A gas probe hangs through a pipe wall. This piece joins it to the pipe and lets it be clamped at any depth. Heights are from its lower end.

- Below: a boss with female 3/4 NPT thread; gas at 20 bar and -40 to 100 °C.
- Through it: an 18 mm stainless tube that slides and turns. A flat shoulder on the tube, 19.9 mm across, comes up from below with 509 N and must be stopped.
- Above: a PEEK clamping ring, coned 20° a side from a 19 mm nose to 23 mm. The nose seats at 35.9 mm.
- Over the ring: a nut with 10 mm of M26 x 1.5 thread. Its lower face stands at 33 mm when the ring touches, and moves down as it is tightened to 30 N m.
- A spanner must hold the piece meanwhile.
- Leaning on the probe bends it with 68 N m at the boss.
- 3,000 a year.

The piece must seal in the pipe, guide the tube and back up the clamping ring. I turn it from 316L bar, with cone, bore and nut thread in one chucking so that they run true.

The bore is 18.5 mm. It lets the tube slide, yet overlaps the 19.9 mm shoulder by 42 mm², which carries 509 N at 12 MPa. The cone opens at 20° a side to 22 mm at the top, 40 mm up.

Under the pipe thread's root, about 23.8 mm, the section modulus is 840 mm³, so 68 N m gives 81 MPa. A 27 mm hexagon lies between 19 and 27.5 mm, which leaves the nut 5.5 mm for tightening. A 3 mm relief groove lets the M26 thread run out and still leaves 2.6 mm of wall.

The weak spot is the cone's mouth, with 1.1 mm under the thread root. The nut braces it; I would test it at 30 N m.

The model, in build123d:

```python
"""Fitting body."""

from math import radians, tan
from build123d import *

NPT_D = 26.67
NPT_END = 26.03
NPT_TAPER = 1 / 16
FITTING_AF = 27
FITTING_HEX = (19, 27.5)
FITTING_L, FITTING_BORE, CONE_D, CONE_ANGLE = 40, 18.5, 22, 20
NUT_THREAD = 26
RELIEF = 3
CONE_SLOPE = 2 * tan(radians(CONE_ANGLE))
FITTING_LOWER = [(NPT_END - 2.4, 0), (NPT_END + 1.2 * NPT_TAPER, 1.2), (NPT_D, (NPT_D - NPT_END) / NPT_TAPER),
                 (NPT_D, FITTING_HEX[0]), (FITTING_AF + 4, FITTING_HEX[0] + 1)]
FITTING_UPPER = [(FITTING_AF + 4, FITTING_HEX[1] - 1), (FITTING_AF - 0.5, FITTING_HEX[1]), (NUT_THREAD, FITTING_HEX[1]),
                 (NUT_THREAD, FITTING_L - 1), (NUT_THREAD - 2, FITTING_L)]
FITTING_INSIDE = [(CONE_D, FITTING_L), (FITTING_BORE, FITTING_L - (CONE_D - FITTING_BORE) / CONE_SLOPE), (FITTING_BORE, 0)]
FITTING_RELIEF = (23.7, FITTING_HEX[1], FITTING_HEX[1] + RELIEF)  # grooves are (diameter, from, to)


def turned(profile):
    """The solid of a closed (diameter, height) profile."""
    with BuildPart() as solid:
        with BuildSketch(Plane.XZ):
            with BuildLine():
                Polyline([(d / 2, z) for d, z in profile], close=True)
            make_face()
        revolve(axis=Axis.Z)
    return solid.part


def ring(d, start, end, other_d):
    return turned([(d, start), (other_d, start), (other_d, end), (d, end)])


def hexagon(across_flats, start, end):
    with BuildPart() as bar:
        with BuildSketch(Plane.XY.offset(start)):
            RegularPolygon(across_flats / 2, 6, major_radius=False)
        extrude(amount=end - start)
    return bar.part


with BuildPart() as body:
    add(turned(FITTING_LOWER + FITTING_UPPER + FITTING_INSIDE))
    add(ring(*FITTING_RELIEF, FITTING_AF), mode=Mode.SUBTRACT)
    add(hexagon(FITTING_AF, 0, FITTING_L), mode=Mode.INTERSECT)

result = body.part
```
